This part plants the post of a hold-down clamp in a welding table. Heights are from the table top.

- Table: hole 28 +0.2 mm with a chamfered rim, plate 25 mm thick, no access from below.
- Post: its end is 11 mm thick between flats. From -26 to -0.5 mm it is a ground tang 24.53 mm in diameter. It then widens at R25 to the full 28 mm, with R3 corners, by +8.7 mm.
- An M8 × 16 set screw, square to the post's flat side at +6 mm, enters a recess in the post.
- The post must not turn or work loose.
- Load: 5,500 N upward with a moment of 1,040 N m in the plane of the post's 28 mm width. The part must grip the hole by cocking in it.
- A sliding block comes down onto it, so it may stand no more than 15 mm above the table.
- Dry shop with spatter; 3,000 a year.

The moment leaves through the plate's two edges, 25 mm apart, so each takes about 1,040 / 0.025 = 42 kN. That calls for hard steel: 42CrMo4, turned and bored from bar, tempered to 44 HRC, then ground, zinc plated and baked.

The spigot is 27.9 mm across and 28.5 mm long, so it passes right through the plate. The tang leaves a wall of only 1.7 mm. The 24.5 mm bore therefore grips the tang with 0.03 mm of interference, and the tang backs the wall from inside.

The 40 mm collar is 12 mm high. A milled seat 28.05 × 11.1 mm and 8 mm deep keys the full rail, and a 25.4 mm wide throat below it clears the start of the blend. The set screw's hole runs through one side of the collar at half its height. The 0.6 mm fillet under the collar lies in the chamfer of the table's hole.

The part in build123d (millimetres):

```python
"""Foot. z = 0 is the spigot's lower end, so the table top is at z = 28.5. The rail is the post."""

from build123d import *

RAIL_W, RAIL_T, RAIL_R = 28, 11, 3
SPIGOT_D, SPIGOT_L, SPIGOT_LEAD = 27.9, 28.5, 0.8
SPIGOT_ROOT = 0.6  # lies in the chamfer of the table's hole
COLLAR_D, COLLAR_H = 40, 12
EDGE = 0.5
BORE_D, BORE_L = 24.5, SPIGOT_L  # round, from below
THROAT_D, THROAT_R = 25.4, 0.5  # oblong, between bore and seat
SEAT_W, SEAT_T, SEAT_DEPTH = RAIL_W + 0.05, RAIL_T + 0.1, 8  # steadies and keys the rail in the collar
FOOT_H = SPIGOT_L + COLLAR_H
GRUB_D = 8
GRUB_Z = SPIGOT_L + COLLAR_H / 2
UP = (Align.CENTER, Align.CENTER, Align.MIN)
DOWN = (Align.CENTER, Align.CENTER, Align.MAX)


def foot_throat():
    with BuildSketch() as throat:
        Circle(THROAT_D / 2)
        Rectangle(SEAT_W, SEAT_T, mode=Mode.INTERSECT)
        fillet(throat.vertices().filter_by(lambda v: abs(v.Y) > THROAT_R), THROAT_R)
    return throat.sketch


with BuildPart() as foot:
    Cylinder(SPIGOT_D / 2, SPIGOT_L, align=UP)
    chamfer(foot.edges().sort_by(Axis.Z)[0], SPIGOT_LEAD)
    with Locations((0, 0, FOOT_H)):
        Cylinder(COLLAR_D / 2, COLLAR_H, align=DOWN)
    chamfer(foot.edges().filter_by(GeomType.CIRCLE).group_by(SortBy.RADIUS)[-1], EDGE)
    fillet(foot.edges().filter_by(GeomType.CIRCLE).sort_by_distance((0, 0, SPIGOT_L))[0], SPIGOT_ROOT)
    Cylinder(BORE_D / 2, BORE_L, align=UP, mode=Mode.SUBTRACT)
    extrude(Pos(Z=BORE_L) * foot_throat(), COLLAR_H, mode=Mode.SUBTRACT)
    with BuildSketch(Plane.XY.offset(FOOT_H)):
        RectangleRounded(SEAT_W, SEAT_T, RAIL_R)
    extrude(amount=-SEAT_DEPTH, mode=Mode.SUBTRACT)
    with BuildSketch(Plane.XZ), Locations((0, GRUB_Z)):
        Circle(GRUB_D / 2)
    extrude(amount=COLLAR_D, mode=Mode.SUBTRACT)

result = foot.part
```
